Inside a motor's rear housing, a three-way power socket needs a holder, 1,200 a year. Datum: motor axis at a rib's flat top; u across, v up, z rearward from the rib.

The rib covers u 18 to 25.5 and v −7 to 7, with M2.5 threads at u 21, v ±3. The socket points down, its body 11.85 mm wide in u and 6.6 mm in z, centred at u 16, z 10. It snaps into a panel 1.5 mm thick: its stops bear on the panel's underside at v 9, and its barbs catch above.

A plug is pushed up into it by hand, with up to 30 N. The side wall is at u 25.5 and the lid at z 16.7. Leave the space under the socket open for a finger.

The socket wants a flat 1.5 mm panel at right angles to the rib, so an angle of 1.5 mm 5052-H32 sheet does it: laser-cut, bent once and tumbled. This alloy takes the 1.5 mm inside radius.

The panel is 18 × 11 mm with a window of 12.05 × 6.8 mm, 0.2 mm over the socket's body. That leaves 3 mm beside the window and 2.1 mm above and below it. The panel ends at z 15.5, short of the lid, and at u 25, short of the wall.

The foot is 8 mm wide and sits to one side, over the rib, so the space under the socket stays open. Two 2.7 mm holes take the screws.

A 30 N push acts about 9.25 mm from the middle of the foot's sheet. The 8 × 1.5 mm section sees 30 × 9.25 / 3 = 93 MPa in bending, about half the alloy's yield. The socket sits 5 mm to one side of the foot's middle, which adds some twist.

The model, in CadQuery:

```python
"""Socket bracket. An angle with the Micro-Fit panel cut-out, standing on its rib."""

import cadquery as cq

M25_CLEAR = 2.7
PHASE_T = 6.6
PHASE_W = 11.85
PHASE_U = 16
PHASE_V = 1
PHASE_AT = 24
EAR_AT = 8
PAD_TOP = 14
BRACKET_T, BRACKET_R, PANEL_W, PANEL_H, FOOT_W, FOOT_END = 1.5, 1, 18, 11, 8, -7
FOOT_PITCH = 6
WINDOW_PLAY = 0.2
PANEL_V, FOOT_U = PHASE_V + EAR_AT, PHASE_U + (PANEL_W - FOOT_W) / 2
FOOT_HOLES = [(FOOT_U, side * FOOT_PITCH / 2) for side in (1, -1)]

back, window = PANEL_V + BRACKET_T, PHASE_AT - PAD_TOP

angle = (
    cq.Workplane("YZ")
    .workplane(offset=FOOT_U)
    .moveTo(FOOT_END, 0)
    .lineTo(back - 2 * BRACKET_T, 0)
    .tangentArcPoint((back, 2 * BRACKET_T), relative=False)
    .lineTo(back, window)
    .lineTo(PANEL_V, window)
    .lineTo(PANEL_V, 2 * BRACKET_T)
    .tangentArcPoint((PANEL_V - BRACKET_T, BRACKET_T), relative=False)
    .lineTo(FOOT_END, BRACKET_T)
    .close()
    .extrude(FOOT_W / 2, both=True)
    .edges("|Z and <Y")
    .fillet(BRACKET_R)
)

panel = (
    cq.Workplane("XZ", origin=(PHASE_U, back, window))
    .rect(PANEL_W, PANEL_H)
    .extrude(BRACKET_T)
    .edges("|Y")
    .fillet(BRACKET_R)
)

cutout = cq.Workplane("XY", origin=(PHASE_U, PANEL_V, window)).box(
    PHASE_W + WINDOW_PLAY, 2 * BRACKET_T, PHASE_T + WINDOW_PLAY
)

holes = cq.Workplane("XY").pushPoints(FOOT_HOLES).circle(M25_CLEAR / 2).extrude(BRACKET_T)

result = angle.union(panel).cut(cutout).cut(holes)
```
